- One sheet of a servomotor's stator core. The finished stack is 100 mm long, and 600,000 sheets are needed a year.
- Rotor inside it: eight poles, 98.9 mm across, 0.855 mWb a pole, up to 2000 r/min.
- Winding: 36 slots at 10° steps, two coil sides in each, 12 turns a side of two 1.25 mm wires. Wires are dropped in from the bore. Each slot also takes film insulation 0.25 mm thick.
- Aluminium frame outside: bore 156 mm. It is fitted hot, must centre the core and draw off its heat, and may outgrow it by 0.10 mm in service; epoxy fills the joint.
- Two M6 set screws at the top, in line with a slot, stop the core from turning under 28 N m.

Eight poles at 2000 r/min make the flux alternate at 133 Hz, so the core needs thin silicon steel: M400-50A, 0.5 mm. At 600,000 a year a progressive die is the only sensible tool.

The teeth are parallel, 3.6 mm wide. Their mean flux density is 0.855 mWb / (4.5 x 3.6 x 100 mm²) = 0.53 T, far from saturation. That leaves a slot of about 135 mm² for 59 mm² of copper plus insulation. The mouth is 2.4 mm, so a 1.25 mm wire drops through. Behind the slots 6.2 mm of iron carries half a pole's flux at about 0.7 T.

The rim is 156.09 mm, which gives the frame 0.09 mm of grip to centre the stack; the epoxy holds when heat takes that grip away. A notch 6.4 mm wide and 2 mm deep receives the set screws. It leaves 4.2 mm of iron behind its slot, at about 1 T.

The part in build123d (millimetres):

```python
"""Stator lamination."""

import math
from build123d import *

STATOR_GRIP = 0.09
STATOR_D = 156
STATOR_BORE = 100
SHEET = 0.5
NOTCH_W, NOTCH_DEPTH = 6.4, 2  # two set screws in the frame key the core in this notch, and are tightened on its floor
SLOTS, TOOTH_W, SLOT_MOUTH, SLOT_CENTRE = 36, 3.6, 2.4, 67.7
TIP_R, SHOULDER_R = 50.8, 51.8
SLOT_HALF_ANGLE = 180 / SLOTS
SLOT_R = SLOT_CENTRE * math.sin(math.radians(SLOT_HALF_ANGLE)) - TOOTH_W / 2


def tan(angle):
    return math.tan(math.radians(angle))


def polar(radius, angle):
    return radius * math.cos(math.radians(angle)), radius * math.sin(math.radians(angle))


def slot_body(inset, start):
    """A slot along +X between parallel teeth, from x = start to its round bottom, narrowed by inset."""
    radius = SLOT_R - inset
    dx, dy = polar(radius, 90 + SLOT_HALF_ANGLE)
    width = dy - (SLOT_CENTRE + dx - start) * tan(SLOT_HALF_ANGLE)
    with BuildSketch() as slot:
        with BuildLine():
            Polyline((SLOT_CENTRE + dx, dy), (start, width), (start, -width), (SLOT_CENTRE + dx, -dy))
            ThreePointArc((SLOT_CENTRE + dx, -dy), (SLOT_CENTRE + radius, 0), (SLOT_CENTRE + dx, dy))
        make_face()
    return slot.sketch


def slot_shape():
    body = slot_body(0, SHOULDER_R)
    width = body.vertices().group_by(Axis.X)[0].sort_by(Axis.Y)[-1].Y
    neck = [(STATOR_BORE / 2 - 1, SLOT_MOUTH / 2), (TIP_R, SLOT_MOUTH / 2), (SHOULDER_R, width)]
    with BuildSketch() as slot:
        add(body)
        Polygon(*[(x, -y) for x, y in neck], *neck[::-1], align=None)
    return slot.sketch


slot = slot_shape()
with BuildPart() as lamination:
    with BuildSketch():
        Circle((STATOR_D + STATOR_GRIP) / 2)
        Circle(STATOR_BORE / 2, mode=Mode.SUBTRACT)
        with PolarLocations(0, SLOTS):
            add(slot, mode=Mode.SUBTRACT)
        with Locations((0, STATOR_D / 2)):
            RectangleRounded(NOTCH_W, 2 * NOTCH_DEPTH, 0.3, mode=Mode.SUBTRACT)
    extrude(amount=SHEET)

result = lamination.part
```
